On a spindle nose, a coil spring pushes a floating polishing head away from the flange above it. The spring's upper end needs a seat.

Neighbours, all on the spindle's axis:
- above: the flange's flat underside, 180 in diameter, bore 55
- through the middle: the spindle's M50 thread
- below, round the thread: a lock nut, 70 in diameter, which draws the flange up and can clamp the seat
- the spring: 84 outside, 72 inside, pressing with about 220 N
- round it all: six rubber cushions, 40 in diameter, on a 136 circle

Polishing water splashes in here all the time. 60 a year.

A flat ring under the lock nut does the job, since the nut clamps it and nothing else has to hold it. The flange backs it wherever the spring presses, so 220 N can't bend it and 3 mm is enough.

The hole is 50.5 mm, which passes the M50 thread and centres the ring. The outside has to be more than the spring's 84 mm, and the cushions leave a circle of 136 - 40 = 96. At 92 mm the ring carries the spring's full wire with 4 mm to spare, and clears the cushions by 2 mm. The nut, 70 across, stands inside the 72 mm spring and keeps it in the middle.

Stainless 304 sheet, because the spring's end would soon rub paint or zinc off and the place is always wet. It is laser-cut and tumbled, so no burr lies under the nut.

The part in build123d (millimetres):

```python
"""Spring washer."""

from build123d import *

STAND, HANG = (Align.CENTER, Align.CENTER, Align.MIN), (Align.CENTER, Align.CENTER, Align.MAX)
CUT = Mode.SUBTRACT
NOSE_THREAD = 50
SPRING_WASHER = (92, 3)


def boss(d, height, *places):
    with Locations(*(places or [Pos()])):
        Cylinder(d / 2, height, align=STAND)


def holes(d, depth, places):
    with Locations(*places):
        Cylinder(d / 2, depth, align=HANG, mode=CUT)


with BuildPart() as washer:
    boss(*SPRING_WASHER)
    holes(NOSE_THREAD + 0.5, SPRING_WASHER[1], [Pos(0, 0, SPRING_WASHER[1])])

result = washer.part
```
